A small marking plate is needed for the sloping front of a grinder's cabinet, a painted steel sheet with two M3 threads 52 mm apart on a level line. From the middle of that line, the flat sheet goes on for 26 mm down the slope before it bends; upward and sideways there is ample room. The plate carries no load, but is wiped free of abrasive dust for years and must not cut the hand that does it; 60 are made a year.

Two screws and a little lettering set the shape. An ellipse of 66 x 30 mm has no corners to catch a cloth or a hand, and reaches only 15 mm below the screws, so it lies flat, 11 mm short of the bend.

The holes are 3.4 mm, 52 mm apart. Each lies 7 mm from the plate's end, so a 5.7 mm button head still has about 4 mm of metal around it. Between the heads, 46 mm stays free for the marking.

I choose aluminium 5052-H32, 1 mm thick. It is laser cut, tumbled to take off the sharp edge, and anodised. The anodised skin is hard and part of the metal, so wiping with grit doesn't peel it as it might a paint film.

The model, in OpenSCAD:

```openscad
// Oval plate.

$fn = 192;

eps = 0.01;
SIDES = [-1, 1];
CLEARANCE_3 = 3.4;
OVAL_SIZE = [66, 30];
THICKNESS = 1;
OVAL_SCREWS = [for (s = SIDES) [s * 26, 0, THICKNESS]];


// Holes that start at screws' seats.
module holes(places, d, depth) {
    for (p = places)
        translate(p - [0, 0, depth + eps])
            cylinder(d = d, h = depth + 2 * eps);
}


difference() {
    linear_extrude(THICKNESS)
        scale(OVAL_SIZE)
            circle(d = 1);
    holes(OVAL_SCREWS, CLEARANCE_3, THICKNESS);
}
```
